Design the sealed housing (IP65) for a site robot's electronics. Datum: the steering axis on the tray's top; x across, y back, z up.
- Tray: M3 screws from below at (±84, 16) and (±84, 117).
- Lid: underside at z 74, M3 screws above those four and at (±28, 16) and (±28, 117), on a foam gasket squeezed to 2 mm.
- Servo, 34 x 56 x 40: output down through the floor at (38.2, 38.2), base at z 3.5, screwed from below.
- Battery, 78 x 66 x 45: slides in from the left at y 55.
- Battery door: on the left wall, over the battery's end, which stands 9 mm out. Foam gasket, 3 mm wide, round a mouth of 72 x 56 at y 55, z 31.5; M3 screws at y 11, z 24 and at y 99, z 46.
- Circuit board, 120 x 77: at z 55, on five screws.
- Rear drive: a gearbox with its mounting plate, x -16.5 to 24.5, from y 82 back, up to z 44.4, with 8 mm shafts to both sides at y 100, z 23.4, in couplings 16 mm thick. It stays outside the sealed room and leaves backward.
- Panel fittings of 6 to 16 mm thread, sealed by O-rings.
- The steering pin's head reaches y 7.5.
- Wet cement, hosing. Ten a year.

The drive has to sit within the box's outline yet outside its sealed room. So the rear wall folds inward into a recess, open behind and below, with a slot in each side for the shafts. With the battery's bay and the board's five posts, this makes a shape that would need a costly mould. Sintered PA12 needs none, and ten a year suit it. The nylon is porous, so the box is sealed and painted.

It measures 180 x 113 mm, plus a band 2 mm proud near the top, starts at y 10 behind the pin's head, and is 72 mm high. At its front left corner, the boss of a door screw stands 3 mm proud, to y 7. Outer walls are 2.5 mm, thickened to 4 mm round most of the fittings. Flats in the holes of sockets, switch and stop button keep them from turning.

The floor is 2 mm, but 5.5 mm under the battery and 3.5 mm under the servo. There, seats 1.15 mm deep are milled for 1.5 mm O-rings, since printed faces are too rough. The panel fittings' O-rings lie in their own flanges and press on the printed walls, which untreated are just as rough and would leak. So before painting, the wall is ground flat and smooth round each of the six holes: at the switch inside, under its whole body, 28 mm high and 17 mm wide; at the others outside, in a ring 4 mm wide, which takes in the whole flange. A ring of 2 mm would do for the O-ring alone, but would lie lower than the wall under the flange's rim, and so cost squeeze. On the rim, pips 2 mm high stop the lid and set the gasket's squeeze. Screws go into melted-in inserts.

CAD program (CadQuery, mm):

```python
"""Control box."""

import math
import cadquery as cq

CLEAR = {3: 3.4, 4: 4.5, 5: 5.5, 8: 9}
INSERT_D = 4
LONG_INSERT = 6
WHEELBASE = 200
AXLE = 50
CENTRES = 109.4
SHAFT_Z = AXLE + CENTRES
DECK = 130  # the tray's underside; heights here count from the ground, and up() turns them into heights above the tray's top
FOAM_GAP = 2
STOP_D = 6
TONGUE_T = 8
FLOOR = DECK + TONGUE_T
TRAY_T = 6
TRAY_TOP = DECK + TRAY_T
MODULE = 1.5
GEAR_TEETH = 48
PINION_TEETH = 24
SERVO_ANGLE = 45
SERVO_AT = tuple(MODULE * (GEAR_TEETH + PINION_TEETH) / 2 * f(math.radians(SERVO_ANGLE)) for f in (math.cos, math.sin))
SERVO_L = 56
SERVO_W = 34
SERVO_END = 17
HORN_D = 24
SERVO_HOLES, HORN_HOLE = [(u, v) for u in (-13.5, 13.5) for v in (-13.5, 35.5)], HORN_D + 1.4
BOX_W, BOX_FRONT, BOX_BACK, BOX_R, BOX_WALL = 180, 10, 123, 5, 2.5
BOX_Y, BOX_L = (BOX_FRONT + BOX_BACK) / 2, BOX_BACK - BOX_FRONT
LID_Z = 210
BAND_Z, BAND_H, BAND_OUT = 199, 5, 2
COLUMN_IN, COLUMN_D = 6, 10
COLUMNS = [(u * (BOX_W / 2 - COLUMN_IN), y) for u in (-1, 1) for y in (BOX_FRONT + COLUMN_IN, BOX_BACK - COLUMN_IN)]
LID_SCREWS = COLUMNS + [(u * 28, y) for u in (-1, 1) for y in (BOX_FRONT + COLUMN_IN, BOX_BACK - COLUMN_IN)]
SHAFT_BAY, MOTOR_BAY = ((-87, 87), 91, 169), ((-19, 27), 81, 181.5)
INNER_WALL, SHAFT_SLOT = 2, 12
CORD, CORD_SEAT, RING_M3, RING_HORN = 1.5, 1.15, 3.5, 26  # O-rings round all that passes the floor into the sealed room, in milled seats
PANEL_PLAY, PANEL, PANEL_PAD = 0.3, 4, 4  # round a fitting the wall is so thick, to so far from its hole
THREAD_FLATS = {16: 14, 12: 10.5, 10: 9}
M12_FIXING, M8_FIXING = 16, 10
PORT_Z = 186  # leaves room for a 19 mm socket wrench over the recess's roof
FRONT_PORT_AT, RADIO_PORT_AT = (19, PORT_Z), (40, PORT_Z)  # the two plugs stand far enough apart for a hand
REAR_PORT_AT, SWITCH_AT, STOP_AT, VENT_AT = (47, PORT_Z), (30, 172), (-62, 184), (70, 147)
SERVO_Z, SERVO_PAD = FLOOR + 1.5, 1.5  # the floor is thicker under the servo and so far round it, for the seats
PACK, PACK_X, PACK_Y, PACK_Z = (78, 66, 45), -21, 55, FLOOR + 3.5  # 6 cells 21700 lying 3 by 2, with the protection board at their end
PACK_PLAY, BAY_LEAD = 1, 2
BAY = PACK[1] + 2 * PACK_PLAY
DOOR_HIGH = 52
DOOR_SCREWS = [(11, 160), (99, 182)]
BOARD_AT = (17, 78.5)
BOARD_Z = 191
BOARD_HOLES = [(-34, -33.5), (55, -33.5), (-55, 33.5), (55, 33.5), (15, 7.5)]
UP = (True, True, False)


def up(z):
    return z - TRAY_TOP


def facing(origin, way, x_dir):
    """A place whose z points along way."""
    return cq.Plane(origin=origin, xDir=x_dir, normal=way)


def level(z):
    return cq.Workplane("XY", origin=(0, 0, z))


def rounded_blocks(places, z, width, length, height, r):
    return level(z).pushPoints(places).rect(width, length).extrude(height).edges("|Z").fillet(r)


def bore(at, d, deep):
    return at.circle(d / 2).extrude(-deep)


def insert_hole(at, way=-1):
    """Holes for inserts, along the workplane's normal or (way=-1) against it."""
    return at.circle(INSERT_D / 2).extrude(way * (LONG_INSERT + 2))


def seat_across(ring):
    return ring + 2 * CORD + 0.4


def keyed_outline(d):
    return cq.Sketch().circle((d + PANEL_PLAY) / 2).rect(THREAD_FLATS[d] + PANEL_PLAY, 2 * d, mode="i")


def keyed_hole(place, d, deep):
    return cq.Workplane(place).placeSketch(keyed_outline(d)).extrude(-deep)


SERVO_SCREWS = [(SERVO_AT[0] + u, SERVO_AT[1] + v) for u, v in SERVO_HOLES]
BOARD_POSTS = [(BOARD_AT[0] + u, BOARD_AT[1] + v) for u, v in BOARD_HOLES]
DOOR_Z = PACK_Z + DOOR_HIGH / 2
FLOOR_HOLES = [([SERVO_AT], HORN_HOLE, RING_HORN), (SERVO_SCREWS, CLEAR[3], RING_M3)]  # places, hole, its O-ring's bore
MOUTH = (BAY + 2 * BAY_LEAD, DOOR_HIGH + 2 * BAY_LEAD)
FRONT_PORT, RADIO_PORT = (facing((x, BOX_FRONT, up(z)), (0, -1, 0), (1, 0, 0)) for x, z in (FRONT_PORT_AT, RADIO_PORT_AT))
REAR_PORT, STOP = (facing((x, BOX_BACK, up(z)), (0, 1, 0), (-1, 0, 0)) for x, z in (REAR_PORT_AT, STOP_AT))
VENT = facing((VENT_AT[0], SHAFT_BAY[1], up(VENT_AT[1])), (0, 1, 0), (1, 0, 0))
SWITCH = facing((BOX_W / 2, SWITCH_AT[0], up(SWITCH_AT[1])), (1, 0, 0), (0, 0, 1))

side, high, floor = BOX_W / 2, LID_Z - FOAM_GAP - TRAY_TOP, FLOOR - TRAY_TOP
roof, inside_back = up(PACK_Z) + PACK[2] + PACK_PLAY, BOX_BACK - BOX_WALL

box = rounded_blocks([(0, BOX_Y)], 0, BOX_W, BOX_L, high, BOX_R)
box = box.union(
    rounded_blocks([(0, BOX_Y)], up(BAND_Z), BOX_W + 2 * BAND_OUT, BOX_L + 2 * BAND_OUT, BAND_H, BOX_R + BAND_OUT)
)
room = (
    level(floor)
    .center(0, BOX_Y)
    .rect(BOX_W - 2 * BOX_WALL, BOX_L - 2 * BOX_WALL)
    .extrude(high)
    .cut(rounded_blocks(COLUMNS, 0, COLUMN_D, COLUMN_D, 2 * high, 3))
)
box = box.cut(room)
box = box.union(
    rounded_blocks(LID_SCREWS[len(COLUMNS):], up(BAND_Z), COLUMN_D, COLUMN_D - 1, high - up(BAND_Z), 3)
)
box = box.union(level(high).pushPoints(LID_SCREWS).circle(STOP_D / 2).extrude(FOAM_GAP))

# the battery's bay: floor, three walls, a bridge that holds the pack down, and a mouth that leads it in
box = box.union(
    cq.Workplane("XY", origin=(BOX_WALL - side, PACK_Y, floor))
    .box(side - BOX_WALL + PACK_X + INNER_WALL, BAY + 2 * INNER_WALL, roof - floor, centered=(False, True, False))
)
box = box.union(
    cq.Workplane("XY", origin=(PACK_X + INNER_WALL - 18, PACK_Y, roof))
    .box(18, BAY + 2 * INNER_WALL, 1.5, centered=(False, True, False))
)
box = box.cut(
    cq.Workplane("XY", origin=(BOX_WALL - side, PACK_Y, up(PACK_Z)))
    .box(side - BOX_WALL + PACK_X, BAY, roof - up(PACK_Z), centered=(False, True, False))
)
box = box.cut(cq.Workplane("XY", origin=(-side, PACK_Y, up(DOOR_Z))).box(2 * BOX_WALL, BAY, DOOR_HIGH))
box = box.cut(
    cq.Workplane("YZ", origin=(-side, PACK_Y, up(DOOR_Z))).rect(*MOUTH).extrude(BAY_LEAD, taper=45)
)
box = box.union(level(floor).pushPoints(BOARD_POSTS).circle(3.75).extrude(up(BOARD_Z) - floor))
box = box.cut(insert_hole(level(up(BOARD_Z)).pushPoints(BOARD_POSTS)))

# the rear drive's recess: its walls, then its room between two legs, and a slot for each half shaft
for (left, right), front, top in (SHAFT_BAY, MOTOR_BAY):
    box = box.union(
        cq.Workplane("XY", origin=(left - INNER_WALL, front - INNER_WALL, 0))
        .box(right - left + 2 * INNER_WALL, inside_back - front + INNER_WALL, up(top) + INNER_WALL, centered=False)
    )
legs = rounded_blocks(
    [(u * side, BOX_BACK) for u in (-1, 1)], 0, 2 * COLUMN_IN + COLUMN_D, 2 * COLUMN_IN + COLUMN_D, high, 3
)
for (left, right), front, top in (SHAFT_BAY, MOTOR_BAY):
    box = box.cut(
        cq.Workplane("XY", origin=(left, front, 0))
        .box(right - left, BOX_BACK - front, up(top), centered=False)
        .cut(legs)
    )
box = box.cut(
    cq.Workplane("YZ", origin=(0, WHEELBASE / 2, 0))
    .slot2D(2 * up(SHAFT_Z) + SHAFT_SLOT, SHAFT_SLOT, 90)
    .extrude(side, both=True)
)
door_screws = [(y, up(z)) for y, z in DOOR_SCREWS]
door_side = cq.Workplane("YZ", origin=(-side, 0, 0))
box = box.union(door_side.pushPoints(door_screws).circle(4).extrude(LONG_INSERT + 4))
box = box.cut(insert_hole(door_side.pushPoints(door_screws), way=1))
box = box.cut(insert_hole(level(up(LID_Z)).pushPoints(LID_SCREWS)))
box = box.cut(insert_hole(level(0).pushPoints(COLUMNS), way=1))

# M16 fixing threads of the two M12 sockets, 16 mm stop button, M10 of the M8 socket, M6 vent, M12 toggle switch
# Before painting, the wall is ground smooth for their O-rings: outside, 4 wide round each hole; at the switch inside, 28 high and 17 wide
for places, d in (((FRONT_PORT, REAR_PORT, STOP), M12_FIXING), ((RADIO_PORT,), M8_FIXING)):
    for place in places:
        box = box.union(cq.Workplane(place).circle(d / 2 + PANEL_PAD).extrude(-PANEL))
        box = box.cut(keyed_hole(place, d, PANEL))
box = box.union(cq.Workplane(VENT).circle(6 / 2 + PANEL_PAD).extrude(-PANEL))
box = box.cut(bore(cq.Workplane(VENT), 6 + PANEL_PLAY, PANEL))
box = box.cut(keyed_hole(SWITCH, 12, BOX_WALL))
box = box.union(
    cq.Workplane("XY", origin=(SERVO_AT[0], SERVO_AT[1] + SERVO_L / 2 - SERVO_END, 0))
    .box(SERVO_W + 2 * SERVO_PAD, SERVO_L + 2 * SERVO_PAD, up(SERVO_Z), centered=UP)
)
for spots, hole, ring in FLOOR_HOLES:
    box = box.cut(bore(level(up(SERVO_Z)).pushPoints(spots), hole, up(SERVO_Z)))
    box = box.cut(bore(level(up(SERVO_Z)).pushPoints(spots), seat_across(ring), CORD_SEAT))

result = box
```
